The stator of a six-pole servo motor is a 49.5 mm stack of identical sheets. Design the sheet.

Needs, from the stack's axis:
- Rotor: 29.9 mm across, turning at 6,000 rpm, so the field alternates at 300 Hz.
- Winding: nine coils, one round each tooth, 70 turns of 0.375 mm wire, laid by a needle 1.3 mm wide. Each slot also takes a 0.2 mm liner.
- Outside: within a 55 mm square that includes a 0.25 mm sealing coat. M5 mounting screws, with 8.5 mm heads, pass along the corners, tilted, to holes on a 63 mm circle.
- M3 tie screws pass at (24, -15), (15, 24), (-24, 15) and (-15, -24); a 2 mm dowel at (24, 15).
- No fan; heat is the limit, and so is price.
- 1.98 million sheets a year.

At 300 Hz eddy currents matter, so the sheet is 0.5 mm M400-50A with a thin insulating coat. Thinner steel would lose less but needs more pieces and costs more. Nearly two million a year call for a progressive die that cuts holes, slots, bore and outline in turn.

The 30.5 mm bore leaves 0.3 mm to the rotor. The teeth keep one width, 5 mm, so no part of them saturates first. Each slot widens outward to a flat floor 22.1 mm from the axis and holds about 45 mm². Two coil sides, 140 wires, are 15.5 mm² of copper, or 35 %; the rest goes to liner, enamel and the needle's path. The 1.6 mm mouth passes the 1.3 mm needle.

Behind the slots at least 4.7 mm of yoke remains at the flats and 4.0 mm at the tightest tie hole. The outline steps in at each corner, with a rounded channel for the mounting screws. The dowel's hole is 2.2 mm.

CAD program (CadQuery, mm):

```python
"""Lamination."""

import math
import cadquery as cq

FRAME = 55
STACK_COAT = 0.25  # epoxy that seals the sheets' edges
LEDGE = 19.2  # a default that the sheet does not use
STACK_LEDGE = 19  # half the width of a flat, with the coat
CHANNEL_R = 4
EDGE_R = 1.5
CLEAR = {2: 2.2, 2.5: 2.9, 3: 3.4}
SCREW_OUT, SCREW_ASIDE = 24, 15
TIE_AT = [(SCREW_OUT, -SCREW_ASIDE), (SCREW_ASIDE, SCREW_OUT), (-SCREW_OUT, SCREW_ASIDE), (-SCREW_ASIDE, -SCREW_OUT)]
DOWEL_AT = (SCREW_OUT, SCREW_ASIDE)
DOWEL_SLIP = 2.2
SHEET = 0.5
SLOTS, BORE = 9, 30.5
TOOTH_W, SLOT_MOUTH = 5, 1.6  # the mouth passes the winding needle; its width and depth set the inductance
SLOT_TOP, SLOT_FLOOR, SLOT_R = 17.1, 22.1, 0.6
HALF_SLOT = 180 / SLOTS


def slope(height, angle):
    return height * math.tan(math.radians(angle))


def slot_half_width(x):
    return slope(x, HALF_SLOT) - TOOTH_W / 2 / math.cos(math.radians(HALF_SLOT))


def prism(corners, height):
    """A prism on a polygon of (x, y, corner radius), anticlockwise."""
    body = cq.Workplane("XY").polyline([corner[:2] for corner in corners]).close().extrude(height)
    for x, y, radius in corners:
        if radius:
            body = body.edges(cq.selectors.NearestToPointSelector((x, y, height / 2))).fillet(radius)
    return body


def body_corners(ledge=LEDGE, inset=0.0):
    """The square with its four corner channels, three corners a quadrant."""
    half, ledge, edge = FRAME / 2 - inset, ledge - inset, EDGE_R - inset
    corners, quadrant = [], [(half, ledge, edge), (ledge, ledge, CHANNEL_R + inset), (ledge, half, edge)]
    for _ in range(4):
        corners += quadrant
        quadrant = [(-y, x, radius) for x, y, radius in quadrant]
    return corners


def iron_corners():
    return body_corners(STACK_LEDGE, STACK_COAT)


def slot_corners():
    """One stator slot along X, with its mouth running into the bore."""
    side = [(SLOT_FLOOR, slot_half_width(SLOT_FLOOR), SLOT_R), (SLOT_TOP, slot_half_width(SLOT_TOP), SLOT_R),
            (SLOT_TOP, SLOT_MOUTH / 2, 0.3), (BORE / 2 - 1, SLOT_MOUTH / 2, 0.3)]
    return [(x, -y, radius) for x, y, radius in reversed(side)] + side


sheet = (
    prism(iron_corners(), SHEET)
    .faces(">Z").workplane(origin=(0, 0, 0))
    .hole(BORE)
    .pushPoints(TIE_AT).hole(CLEAR[3])
    .pushPoints([DOWEL_AT]).hole(DOWEL_SLIP)
)

slot = prism(slot_corners(), SHEET)
for i in range(SLOTS):
    sheet = sheet.cut(slot.rotate((0, 0, 0), (0, 0, 1), (2 * i + 1) * HALF_SLOT))

result = sheet
```
